Behind a robot's rear service opening runs a lift. This part closes the opening off from it and carries what staff use there. 12 a year, indoors; hands and leads touch its edges.

Datum: deck top, middle line, inner face of the rear shell. Depth d runs inward, y sideways, z up.
- Opening: y ±92, z up to 116. Lift parts come as near as d = 38.
- Deck: M4 screws from below at d 22, y ±85; M12 knob neck at d 20, y -30.
- Facing the opening: M12 necks of breaker (y 60, z 20) and socket (y -66, z 20).
- Above the opening: four hanging leads in M12 glands at d 20, y -54, -30, -6, 18.
- At z 126: two upright pins, 12 mm round, M4 screws from below, d 9, y ±75. Each takes 50 N sideways, up to 31 mm above its foot.

It has to be wall, floor and roof at once, so I fold a shallow pan from one cross-shaped blank of 3 mm 5052, with no tool to buy. It is 200 mm wide and 126 mm high, which overlaps the opening by 8 mm at each side and 10 mm above.

Its wall stands at d = 35, 3 mm clear of the lift. Any further out, it would crowd the knob, which is 22 mm across and has 1 mm to the wall. Sides and foot are 25 mm deep. The roof is 32 mm, as the pins stand only 9 mm from the shell, and it still ends 3 mm short of it.

A pin loads the roof with 50 N × 31 mm = 1.55 N m. Over about 40 mm of width that is 26 MPa, against some 190 MPa yield.

The foot sets the thickness. Pushed in or out, a pin loads it with 50 N × (126 + 31) mm = 7.85 N m. Over the same width that is 294 MPa in 2 mm sheet, which would bend for good and let the wall lean toward the lift. In 3 mm sheet, folded to 3 mm inside radius, it is 131 MPa. The sides keep the wall straight, so only some 10 mm of bend and foot flex. At the roof that gives 7850 N mm × 10 mm / (70 000 MPa × 90 mm⁴) × 126 mm = 1.6 mm, within the 3 mm to the lift.

The bends start 3 to 4 mm from the five M12 holes and the two clinch nuts' holes in roof and foot. These seven are drilled after folding, or they would be pulled out of round.

All M12 necks get 12.2 mm holes. On a 3 mm wall the socket's plug would land on a 6 mm nut, so I ask the socket's designer for one 5 mm high. The glands' necks are 8 mm long and would end inside a 6 mm nut on the 3 mm roof, so I ask for 5 mm nuts there too. The foot has two 5.4 mm holes for clinch nuts, which take the screws from below. Deck, foot and nut add up to 5 + 3 + 2 = 10 mm, so I ask the deck's designer for screws 12 mm long instead of 10. The corners are left open, so the flanges fold freely. The part is tumbled before anodising, for the sake of hands and cable sheaths.

CAD program (FreeCAD, mm):

```python
"""Guard, lying on its wall: x is the brief's y, y runs up from mid-height (the brief's z = 63), and z runs from the wall's lift side (d = 35) toward the shell.

The constants are places in the robot, where x = 247 - d and the deck top is at height 224.
"""

import FreeCAD as App
import Part
from FreeCAD import Vector

SKIRT_SEAM = 224
RIB_X = 238
RIB_Y = 75
RIB_PINS = [(RIB_X, -RIB_Y), (RIB_X, RIB_Y)]
SHEET_T, SHEET_R = 3, 3  # the pins' load on the foot needs 3 mm
RELEASE = (227, -30)
GUARD = (200, 126, 25)
GUARD_X = 212  # leaves 3 to the lift, and 1 between wall and knob
GUARD_FIXINGS = [(225, -85), (225, 85)]
GUARD_HOLE = 12.2
GLAND_X = 227
GLAND_Y = (-54, -30, -6, 18)
PANEL_Z = 244
BREAKER_Y = 60
STOP_SOCKET_Y = -66
GUARD_ROOF = 32
CLINCH_HOLE = 5.4
THREAD = {3: (0.5, 2.5, 3.4), 4: (0.7, 3.3, 4.5), 5: (0.8, 4.2, 5.5), 6: (1, 5, 6.6), 8: (1.25, 6.8, 9)}
UP = Vector(0, 0, 1)


def drilled(shape, places, way, d, depth):
    """The shape with holes from these places, on a face that looks that way."""
    return shape.cut([Part.makeCylinder(d / 2, depth, place, -way) for place in places])


def folded(line, thickness, radius, width):
    """A strip, bent along the centre line (x, z) and centred on y = 0."""
    (x0, z0), (x1, z1), (x2, z2), (x3, z3) = line
    t = thickness / 2
    outline = [
        (x0 - t, z0), (x1 - t, z1 - t), (x2 + t, z2 - t), (x3 + t, z3),
        (x3 - t, z3), (x2 - t, z2 + t), (x1 + t, z1 + t), (x0 + t, z0),
    ]
    points = [Vector(x, -width / 2, z) for x, z in outline]
    strip = Part.Face(Part.makePolygon(points + points[:1])).extrude(Vector(0, width, 0))
    for z, r in ((z1 + t, radius), (z1 - t, radius + thickness)):
        bends = [e for e in strip.Edges if abs(e.CenterOfMass.y) < 1e-4 and abs(e.CenterOfMass.z - z) < 1e-4]
        strip = strip.makeFillet(r, bends)
    return strip


GUARD_Z, GUARD_FLAT = SKIRT_SEAM + GUARD[1] / 2, [side - 2 * (SHEET_T + SHEET_R) for side in GUARD[:2]]
GUARD_LINES = [[(-half, GUARD[2]), (-half, SHEET_T / 2), (half, SHEET_T / 2), (half, last)] for half, last in zip(((side - SHEET_T) / 2 for side in GUARD[:2]), (GUARD[2], GUARD_ROOF))]
GLANDS = [(GLAND_X, y) for y in GLAND_Y]
FLANGE_HOLES = [(1, GLANDS, GUARD_HOLE), (1, RIB_PINS, THREAD[4][2]), (-1, GUARD_FIXINGS, CLINCH_HOLE), (-1, [RELEASE], GUARD_HOLE)]  # in the roof (1) and in the foot (-1); all but the pins' are drilled after folding
PANEL_HOLES = [(y, PANEL_Z - GUARD_Z) for y in (BREAKER_Y, STOP_SOCKET_Y)]

part = folded(GUARD_LINES[0], SHEET_T, SHEET_R, GUARD_FLAT[1])
part = part.fuse(folded(GUARD_LINES[1], SHEET_T, SHEET_R, GUARD_FLAT[0]).rotated(Vector(0, 0, 0), UP, 90)).removeSplitter()
part = drilled(part, [Vector(x, y, SHEET_T) for x, y in PANEL_HOLES], UP, GUARD_HOLE, SHEET_T)
for side, points, d in FLANGE_HOLES:
    part = drilled(part, [Vector(y, side * GUARD[1] / 2, x - GUARD_X) for x, y in points], Vector(0, side, 0), d, SHEET_T)

result = part
Part.show(result)
```
